Design the mount that carries a telescope's two front lenses as one unit. Distances are forward from the tilt axis, along the line of sight.

The telescope body has a 54 mm bore from 39 to 72, with a sink at its mouth 58.2 across and 3 deep. A spacer ring in the bore sets your part's depth. Its front face is nominally at 41, but fitters face it to suit the glass, so your part may move 1.2 either way. Two M3 set screws, at 45, then hold it.

The lenses are 50 mm across. The rear one bears at 58.1 and the front one is held at 73.7, both on a 47 mm circle, by a ring threaded 51.5 × 0.75, 4 long. A loose spacer, 49.98 across, stands between the two lenses. Light needs 47 mm.

As the telescope turns over it passes a floor 94 from the tilt axis. Rain must not enter round the part; -30 to +50 °C. We build 1,000 a year.

Both lenses must share one axis, so the part is turned from 6061-T6 and anodised dark against stray light. The lens bore is 50.05 mm and ends on a shoulder with a 47 mm opening. The retainer's thread lies in front of it.

Only the rear face sets the depth. The front ring, 58 mm across, enters the body's sink but stays 1.5 mm off its floor. With 1.2 mm of adjustment it neither bottoms nor leaves the sink.

The body is 53.98 mm across, a close slip fit, which leaves 2 mm of wall round the lenses. An O-ring groove 1.2 deep there would leave less than 0.8. I put it at 51, behind the lens shoulder, where 2.3 mm remain.

The front face is at 80.5. With the adjustment fully forward its rim is √(81.7² + 29²) = 86.7 mm from the tilt axis, 7 mm clear of the floor.

CAD program (CadQuery, mm):

```python
"""Objective cell. The tilt axis crosses z = 0; z runs along the line of sight, and forward is -z."""

import math
import cadquery as cq

PLAY = 0.05  # running and slip fits
SEAT = 0.01  # off a shaft that a bearing or pilot slides onto
GLAND = (1.2, 2)


def gland(bore, at, play=SEAT):
    """The groove of an O-ring in a shaft that enters a bore."""
    depth, width = GLAND
    shaft, root = bore / 2 - play, bore / 2 - depth
    return [(shaft, at - width / 2), (root, at - width / 2), (root, at + width / 2), (shaft, at + width / 2)]


BODY_Y = (-72, 48)
CELL_D = 54
CELL_END = -39
CELL_SEAL_Y = -51
SETTING_T, RING_SINK = 2, (58.2, 3)  # the cell's front ring enters a sink in the body: diameter, depth
RING_D, RING_FRONT, LENS_D = 58, -80.5, 50


def sag(radius, r):
    return radius - math.copysign(math.sqrt(radius ** 2 - r ** 2), radius)


def rims(vertex, lens, d):
    """Where the two faces of a lens lie at a diameter."""
    front, thickness, rear = lens
    return vertex + sag(front, d / 2), vertex + thickness + sag(rear, d / 2)


OBJECTIVE_Y, OBJECTIVE, LENS_GAP, REAR_LENS, APERTURE = -75.5, (157, 11.5, -211), 0.5, (104, 6.5, -260), 47
REAR_LENS_Y = OBJECTIVE_Y + OBJECTIVE[1] + LENS_GAP
RETAINER_Y = rims(OBJECTIVE_Y, OBJECTIVE, APERTURE)[0]
LENS_SEAT = rims(REAR_LENS_Y, REAR_LENS, APERTURE)[1]
RETAINER_D = 51.5
RING_END, CELL_FOOT = BODY_Y[0] + RING_SINK[1] / 2, CELL_END - SETTING_T
OBJECTIVE_CELL = [
    (RETAINER_D / 2 + 0.2, RING_FRONT),
    (RING_D / 2, RING_FRONT),
    (RING_D / 2, RING_END),
    (CELL_D / 2 - SEAT, RING_END),
    *gland(CELL_D, CELL_SEAL_Y),
    (CELL_D / 2 - SEAT, CELL_FOOT),
    (APERTURE / 2, CELL_FOOT),
    (APERTURE / 2, LENS_SEAT),
    ((LENS_D + PLAY) / 2, LENS_SEAT),
    ((LENS_D + PLAY) / 2, RETAINER_Y + 2.5),
    (RETAINER_D / 2, RETAINER_Y + 2.5),
    (RETAINER_D / 2, RETAINER_Y - 5.5),
    (RETAINER_D / 2 + 0.2, RETAINER_Y - 5.5),
]

result = (
    cq.Workplane("XZ")
    .polyline(OBJECTIVE_CELL)
    .close()
    .revolve(360, (0, 0, 0), (0, 1, 0))
    .faces("<Z").edges(cq.selectors.RadiusNthSelector(0)).chamfer(0.3)
    .faces("<Z").edges(cq.selectors.RadiusNthSelector(-1)).chamfer(0.6)
    .faces(">Z").edges(cq.selectors.RadiusNthSelector(-1)).chamfer(0.6)
)
```
